A hand-driven worm gearbox tilts the cradle of a welding positioner by rolling a pinion round a fixed gear. We need that pinion with its shaft, 600 a year.

Lengths count from the gearbox's middle, outward positive. The gearbox has a hollow shaft of 18 mm bore, from −39 to +39 mm, with a keyway for a 6 × 6 × 50 key and a 1 mm chamfer at the bore's outer end. The fixed gear has 66 teeth, module 2.5, 20°, shift −0.4. It lies from 55.5 to 74.5 mm, where an upright begins, and its centre is 97.5 mm away. The pinion goes in from the upright's side before the cradle is hung, and must be held endways.

Load: 3.15 kN along the pitch line, which is 47 N m on the shaft, in either direction. Movement is slow, greased and exposed to dust.

The 97.5 mm centres leave 12 teeth for the pinion. At 20° so few teeth would be undercut, so they get a shift of +0.4, which also matches the mating gear.

The normal tooth load is 3.35 kN, and it acts 25.5 mm outside the gearbox's hub. That bends the 18 mm shank to about 150 MPa. With torsion the sum is near 170 MPa, before the notch at the shoulder, which has a 0.8 mm fillet. I choose 42CrMo4, which carries this and takes hardened teeth.

The teeth are 20 mm wide and end at 73.5 mm, 1 mm short of the upright. Behind them a 24 mm collar lies below the 25.75 mm root, so the hob can run out. The collar seats on the hub at +39 mm, and a circlip groove at −39 mm holds the other end.

Shank and collar are turned, then the teeth hobbed and the keyway milled. Last, the teeth are induction-hardened to 50 to 55 HRC: at full load their flanks meet the fixed gear's at about 1240 MPa, too much for the steel unhardened.

The part in CadQuery (millimetres):

```python
"""Tilt pinion."""

import math
import cadquery as cq

EDGE = 0.5  # lead-in and broken edges
WEB_X = 177  # inner face of each upright; this, CRADLE_X, CHEEK_X and TILT_X (the gearbox's middle) count from the middle of the machine
CRADLE_X = 149
CHEEK_T = 10
CHEEK_X = CRADLE_X - CHEEK_T
MODULE = 2.5
PRESSURE_ANGLE = 20
PINION_TEETH = 12
PINION_SHIFT = 0.4
BACKLASH = 0.12
TILT_FACE = 36.5
TILT_BORE = 18
TILT_HUB_L = 78
TILT_X = CHEEK_X - TILT_FACE
PINION_COLLAR, PINION_W, PINION_TO, PINION_TAIL, PINION_FILLET = 24, 20, WEB_X - 1 - TILT_X, 4, 0.8  # lengths on the pinion count from the middle of the gearbox
PINION_KEY, PINION_KEY_DEPTH = (6, 6, 50), 3.5  # DIN 6885
PINION_GROOVE = 17
PINION_GROOVE_W = 1.3
KEY_TIGHT = 0.03


def polar(r, angle):
    return r * math.cos(math.radians(angle)), r * math.sin(math.radians(angle))


def turned(*steps):
    """The half section through (diameter, z) corners, revolved about Z."""
    return cq.Workplane("XZ").polyline([(d / 2, z) for d, z in steps]).close().revolve(360, (0, 0, 0), (0, 1, 0))


def gear_outline(teeth, shift, z):
    """A spur wheel with a tooth on +x, drawn at height z."""
    pressure, pitch = math.radians(PRESSURE_ANGLE), MODULE * teeth / 2
    base, tip, root = pitch * math.cos(pressure), pitch + (1 + shift) * MODULE, pitch + (shift - 1.25) * MODULE
    thickness = MODULE * (math.pi / 2 + 2 * shift * math.tan(pressure)) - BACKLASH
    involute = lambda a: math.tan(a) - a
    half = lambda r: math.degrees(thickness / (2 * pitch) + involute(pressure) - involute(math.acos(min(base / r, 1))))
    radii, step = [root + (tip - root) * k / 6 for k in range(7)], 360 / teeth
    outline = cq.Workplane("XY", origin=(0, 0, z)).moveTo(*polar(root, -half(root)))
    for at in [k * step for k in range(teeth)]:
        outline = (
            outline.spline([polar(r, at - half(r)) for r in radii[1:]], includeCurrent=True)
            .threePointArc(polar(tip, at), polar(tip, at + half(tip)))
            .spline([polar(r, at + half(r)) for r in radii[-2::-1]], includeCurrent=True)
            .threePointArc(polar(root, at + step / 2), polar(root, at + step - half(root)))
        )
    return outline.close()


PINION_SHANK, PINION_END = TILT_BORE - 0.02, -TILT_HUB_L / 2 - PINION_TAIL
PINION_CLIP_FROM = -TILT_HUB_L / 2 - PINION_GROOVE_W

seat = TILT_HUB_L / 2
teeth = gear_outline(PINION_TEETH, PINION_SHIFT, PINION_TO - PINION_W).extrude(PINION_W)
keyway = (
    cq.Workplane("YZ")
    .workplane(offset=TILT_BORE / 2 - PINION_KEY_DEPTH)
    .slot2D(PINION_KEY[2], PINION_KEY[0] - KEY_TIGHT, 90)
    .extrude(PINION_KEY[1])
)
pinion = (
    turned((0, PINION_END), (PINION_SHANK - 2 * EDGE, PINION_END), (PINION_SHANK, PINION_END + EDGE), (PINION_SHANK, PINION_CLIP_FROM), (PINION_GROOVE, PINION_CLIP_FROM),
           (PINION_GROOVE, -seat), (PINION_SHANK, -seat), (PINION_SHANK, seat), (PINION_COLLAR, seat), (PINION_COLLAR, PINION_TO), (0, PINION_TO))
    .edges("%CIRCLE")
    .filter(lambda e: abs(e.Center().z - seat) < 0.01 and e.radius() < TILT_BORE / 2)
    .fillet(PINION_FILLET)
    .union(teeth)
    .cut(keyway)
)

result = pinion
```
